The work table of a sheet-machining center is made of T-slot strips, 75 mm wide at 365 mm pitch, and this part fills the gap between two of them, or the place before the first, flush with their tops 35 mm above the seat. Measured from the table's middle, it is carried near y = ±330 mm by pads that reach 31 mm under each long edge that has a strip beside it, and at both ends from y = ±965 mm outward, where the bed can take M6 screws at y = ±985 mm; the table is 2000 mm wide. The whole table bears 500 kg on eleven such pieces, chips and cutting oil lie on top, two people should be able to lift a piece out, and 660 are needed a year.

660 pieces of 2 m are 1.3 km of one section a year, which pays for an extrusion die. A hollow 6063 section also gives a flat, stiff board without milling: 287 x 35 mm, with seven cells between 4 mm skins. It leaves 1.5 mm to the strip on each side and weighs about 19 kg. A hollow extrusion this wide can come out up to about 2 mm over its size. At 289.4 mm, with 0.3 mm on each side, such a panel would not go between the strips; at 287 mm it still has 0.5 mm on each side. One that is 2 mm under leaves 2.5 mm, through which oil and fine chips can fall. The two outer cells are 1.2 mm narrower than the rest, so the ribs and screws keep their places.

An even share of the load is 446 N. Even at the middle of the 660 mm span it bends a panel with pads under both edges only about 0.06 mm; the first one, with pads under one edge, gives more.

Screws through a hollow cell would crush it. Two of the ribs, 101 mm either side of the middle, are therefore 10 mm thick, and the four M6 screws pass down inside them. Their sunk heads need 3.4 mm of depth, less than the skin, and leave the top clear for sheets to slide.

The model, in FreeCAD:

```python
"""Table panel."""

import FreeCAD as App
import Part
from FreeCAD import Vector

CLEAR = {3: 3.4, 4: 4.5, 5: 5.5, 6: 6.6, 8: 9, 12: 13.5}
SUNK_HEAD_D = 13.44


def row(count, pitch, middle=0.0):
    return [middle + (k - (count - 1) / 2) * pitch for k in range(count)]


def pair(half, middle=0.0):
    return [middle - half, middle + half]


TABLE_T = 35
TABLE_W = 2000
SLOT_PITCH = 365
STRIP_W = 75
PANEL_W, PANEL_SKIN, PANEL_RIB, PANEL_CELLS = SLOT_PITCH - STRIP_W, 4, 10, 7
CELL_W = (PANEL_W - 2 * PANEL_RIB - (PANEL_CELLS - 1) * PANEL_SKIN) / PANEL_CELLS
PANEL_SCREW = PANEL_W / 2 - PANEL_SKIN - CELL_W - PANEL_RIB / 2
PANEL_TRIM = 1.2  # off each outer cell, so that a panel extruded 2 mm too wide still goes between the strips
EDGE_SCREW_Y = 985


def grid(xs, ys, z=0.0):
    return [Vector(x, y, z) for x in xs for y in ys]


def rounded_bar(x, width, height, radius):
    """A bar along the whole panel, centred on x and on the panel's thickness."""
    corner = Vector(x - width / 2, -TABLE_W / 2, (TABLE_T - height) / 2)
    bar = Part.makeBox(width, TABLE_W, height, corner)
    return bar.makeFillet(radius, [e for e in bar.Edges if abs(e.Length - TABLE_W) < 1e-6])


def drilled(part, places, d, depth):
    """Round holes; one at a thread's major diameter is tapped right through."""
    return part.cut([Part.makeCylinder(d / 2, depth, p - Vector(0, 0, depth)) for p in places])


def countersunk(part, places, d, wide, depth):
    """Holes whose mouth opens at 90 degrees, for a sunk head or as a lead-in."""
    part = drilled(part, places, d, depth)
    sink = (wide - d) / 2
    return part.cut([Part.makeCone(d / 2, wide / 2, sink, p - Vector(0, 0, sink)) for p in places])


def make_table_panel():
    inner, outer = row(PANEL_CELLS - 2, CELL_W + PANEL_SKIN), pair(PANEL_SCREW + (PANEL_RIB + CELL_W - PANEL_TRIM) / 2)
    panel = rounded_bar(0, PANEL_W - 0.6 - 2 * PANEL_TRIM, TABLE_T, 1)
    for cells, width in ((inner, CELL_W), (outer, CELL_W - PANEL_TRIM)):
        panel = panel.cut([rounded_bar(x, width, TABLE_T - 2 * PANEL_SKIN, 2) for x in cells])
    return countersunk(panel, grid(pair(PANEL_SCREW), pair(EDGE_SCREW_Y), TABLE_T), CLEAR[6], SUNK_HEAD_D, TABLE_T)


result = make_table_panel()
Part.show(result)
```
